Small screw drives in a robot hand are hinged to their supports, and we need the hinge pin: seven in each hand, 1,400 a year.

Every joint is the same. A fork 8 mm wide over its outer faces has a 3.2 mm slot in the middle, and a 3 mm eye sits in the slot. Both are bored 2.5 mm, but for one eye of 2.53 mm. The eye rocks a few degrees, or up to 85° in one place, under a load that can reach 387 N in either direction.

A rental workshop has to be able to take the pin out and put it back without a press. In one place it goes in through a 3.8 mm hole in a side wall, so nothing on the pin may be larger than that on the way in. Use is dry and indoors.

The pin has to come out by hand, so it slips in with 0.03 mm of play at 2.47 mm, has a head at one end and takes a standard E-clip at the other.

With 387 N on the eye, the pin bends between the fork's ears: 194 N × 2.05 mm = 398 N mm, or about 270 MPa. Shear is only 40 MPa. Soft stainless would wear under the rocking eye, so it is 420, turned from bar, hardened, and ground on the shank.

The head is 3.5 mm across and 0.6 mm high, and passes the 3.8 mm hole. The groove is 1.5 mm in diameter and 0.5 mm wide for a 0.4 mm clip. It starts 8.05 mm from the head, just outside the fork, so the clip keeps the pin in without clamping the ears. Overall the shank is 9.3 mm long, with a small chamfer to find the bores.

The part in OpenSCAD (millimetres):

```openscad
// Clevis pin.

$fn = 96;

RUN = 0.03;  // the shank is this much under the fork's bore
PIN_D = 2.5;  // nominal size, and the fork's bore
FORK_W = 8;
E_CLIP = [1.5, 4, 0.4];  // DIN 6799: groove, outside, thickness
PIN_HEAD = [3.5, 0.6];  // across, high

// A headed pin about z, its head below z = 0.
module headed_pin(d, play, grip) {
    r = (d - play) / 2;
    groove_r = E_CLIP[0] / 2;
    head_r = PIN_HEAD[0] / 2;
    head_h = PIN_HEAD[1];

    // Where the groove starts and ends, and the pin's length.
    z0 = grip + 0.05;
    z1 = grip + 0.15 + E_CLIP[2];
    length = grip + 0.9 + E_CLIP[2];

    rotate_extrude()
        polygon([
            [0, -head_h], [head_r, -head_h], [head_r, 0],
            [r, 0], [r, z0],
            [groove_r, z0], [groove_r, z1],
            [r, z1], [r, length - 0.2], [r - 0.2, length],
            [0, length]
        ]);
}

headed_pin(PIN_D, RUN, FORK_W);
```
